When an analyser box is lowered into the boat's well, a socket in its floor has to find a plug in the well. This part holds the plug up out of any rain or spray lying there.

Datum: the well floor's upper face, on the axis of a 30 mm hole through the 3 mm floor. A second hole, 6.4 mm across, lies 31 mm to starboard. The plug's flange is 40 mm across and must seat at z = 60. Its body below is 22 mm across and 20 mm long, with a flat 2 mm deep to port. Four 2.9 mm tapping screws hold it on a 15.5 mm radius, at 45° to the flat. Its leads and a sample hose come up from the hull, and the plug must lift out upward with them.

The socket's bell has a 44 mm bore and comes down to z = 5. The box can shift 0.5 mm. If badly aimed, all its 25 kg may land on the top. 100 a year.

At 100 a year I print this in PA12. It needs no tool, and the keyed bore comes out finished.

The column is 41 mm across, so the 44 mm bell clears it by 1.5 mm all round, three times the box's shift. One bore runs right through, 22.6 mm with a flat. It keys the plug and lets leads and hose follow it upward.

A 70 mm foot spreads the bond on the floor. Its top is at z = 3, under the box. A 29.7 mm spigot centres the tower in the floor's hole, and a 6 mm peg in the second hole sets the flat to port.

The screws go into 2.3 mm pilots, 12 mm deep, with about 3 mm of wall towards the bore. If the whole box lands squarely on top, 245 N on about 850 mm² is under 0.3 MPa. Badly aimed, it lands on one edge, 20 mm off the axis: 4.9 Nm on a section modulus of about 6000 mm³ adds 0.8 MPa. That makes about 1.1 MPa, and printed PA12 bears some 40. The column widens to 43 mm at its root, and its top edge is bevelled to lead the bell on.

The model, in CadQuery:

```python
"""Dock tower. Bonded into the well's floor and clocked by its peg. The plug comes out upward, with the slack of its leads"""

import cadquery as cq

WALL = 3
GLUE = 0.1
DOCK_D = 22
DOCK_FLAT = 2
DOCK_SCREW_R = 15.5
DOCK_PILOT = (2.3, 12)
TOWER, TOWER_FOOT, TOWER_HOLE, PEG_D, PEG_Y = (41, 60), (70, 3), 30, 6, 31
PRINT_PLAY = 0.3


def flatted(d, z0, z1, play=0):
    """A round with a flat to port, by which the dock's parts are clocked."""
    keep = cq.Workplane("XY", origin=(0, DOCK_FLAT - d / 2 - play, z0)).box(2 * d, 2 * d, z1 - z0, centered=(True, False, False))
    return cq.Workplane("XY", origin=(0, 0, z0)).circle(d / 2 + play).extrude(z1 - z0).intersect(keep)


def turned(*points):
    """A solid turned about z from (diameter, z) points."""
    return cq.Workplane("XZ").polyline([(d / 2, z) for d, z in points]).close().revolve(360, (0, 0), (0, 1))


(d, height), (foot, foot_t), spigot = TOWER, TOWER_FOOT, TOWER_HOLE - PRINT_PLAY
peg = cq.Workplane("XY", origin=(0, PEG_Y, -WALL)).circle(PEG_D / 2).extrude(WALL + 1)

result = (
    turned((0, -WALL), (spigot - 1, -WALL), (spigot, 0.5 - WALL), (spigot, GLUE), (foot, GLUE), (foot, foot_t), (d + 2, foot_t), (d, foot_t + 1), (d, height - 0.5), (d - 1, height), (0, height))
    .union(peg)
    .cut(flatted(DOCK_D, -WALL, height, PRINT_PLAY))
    .copyWorkplane(cq.Workplane("XY", origin=(0, 0, height)))
    .polarArray(DOCK_SCREW_R, 45, 360, 4)
    .hole(*DOCK_PILOT)
)
```
